- Lies between the flat underside of a quadcopter's base and its battery, stops the pack sliding, and softens landings, which the pack takes first.
- Datum: centre of the base, x forward, y left. The base's body is 60 mm long and 29 mm wide.
- The pack is 58 mm long, 17 mm wide and weighs 42 g.
- Button screw heads, 3.5 mm across and 1.3 mm high, stand out of the base at (±10, ±10) and (±22.5, ±2.5). None may touch the pack, and a key must reach all of them with the pad in place.
- A 12 mm wide strap comes down through the base at y 8 to 10 on both sides and wraps the pack.
- Outdoor use, dust and grass; 300 a year.

Rubber grips the pack and yields on landing. The pad is cut from 2 mm self-adhesive sheet, so it needs no fastener and no tool of its own.

The thickness comes from the screw heads: at 1.3 mm high they stay 0.7 mm below the surface. Each board screw has a 4.2 mm hole, 0.35 mm clear all round. Each pair of cage screws shares a slot of the same width, because two holes 5 mm apart would leave only a 0.8 mm strip between them.

The outline is a cross. A tongue 58 by 17 mm bears the pack over its whole length, and a middle 30 by 28 mm surrounds the outer screw heads. Notches 12.5 mm wide reach in to y ±8, so the strap passes without pinching the rubber. The outer corners of the tongue and the middle are rounded at 3 mm so that they do not lift. The four at the mouths of the notches, at (±6.25, ±14), are still drawn square and can lift where the strap rubs them; they must be rounded at 3 mm too before the pad is cut.

CAD program (CadQuery, mm):

```python
"""Battery pad."""

import cadquery as cq

PAD_L, PAD_W, PAD_T, PAD_R, PAD_HOLE = 30, 28, 2, 3, 4.2
PACK_L, PACK_W = 58, 17  # 3S 450 mAh; the pad's tongues bear its whole length, and every screw head under it is sunk in the pad
STRAP_SLOT_Y = 9
STRAP_SLOT_W = 2
FOOT_X = 22.5
FOOT_SCREW_Y = 2.5  # two cage screws at each end, this far either side of the centre line
ROTORS = [("front right", 1, -1, 1, 75), ("rear right", -1, -1, -1, 95), ("rear left", -1, 1, 1, 219), ("front left", 1, 1, -1, 348)]
STACK = 20
STRAP_W = 12
CORNERS = [(sx, sy) for _, sx, sy, _, _ in ROTORS]
STACK_HOLES = [(sx * STACK / 2, sy * STACK / 2) for sx, sy in CORNERS]


def make_battery_pad():
    pad = cq.Workplane("XY").rect(PAD_L, PAD_W).extrude(PAD_T).edges("|Z").fillet(PAD_R)
    tongues = cq.Workplane("XY").rect(PACK_L, PACK_W).extrude(PAD_T).edges("|Z").fillet(PAD_R)
    notches = (  # notches for the strap
        cq.Workplane("XY")
        .pushPoints([(0, PAD_W / 2), (0, -PAD_W / 2)])
        .rect(STRAP_W + 0.5, PAD_W - 2 * STRAP_SLOT_Y + STRAP_SLOT_W)
        .extrude(PAD_T)
        .edges("|Z")
        .fillet(0.5)
    )
    return (
        pad.union(tongues)
        .cut(notches)
        .pushPoints([(FOOT_X, 0), (-FOOT_X, 0)])
        .slot2D(2 * FOOT_SCREW_Y + PAD_HOLE, PAD_HOLE, 90)
        .cutThruAll()
        .pushPoints(STACK_HOLES)
        .circle(PAD_HOLE / 2)
        .cutThruAll()
    )


result = make_battery_pad()
```
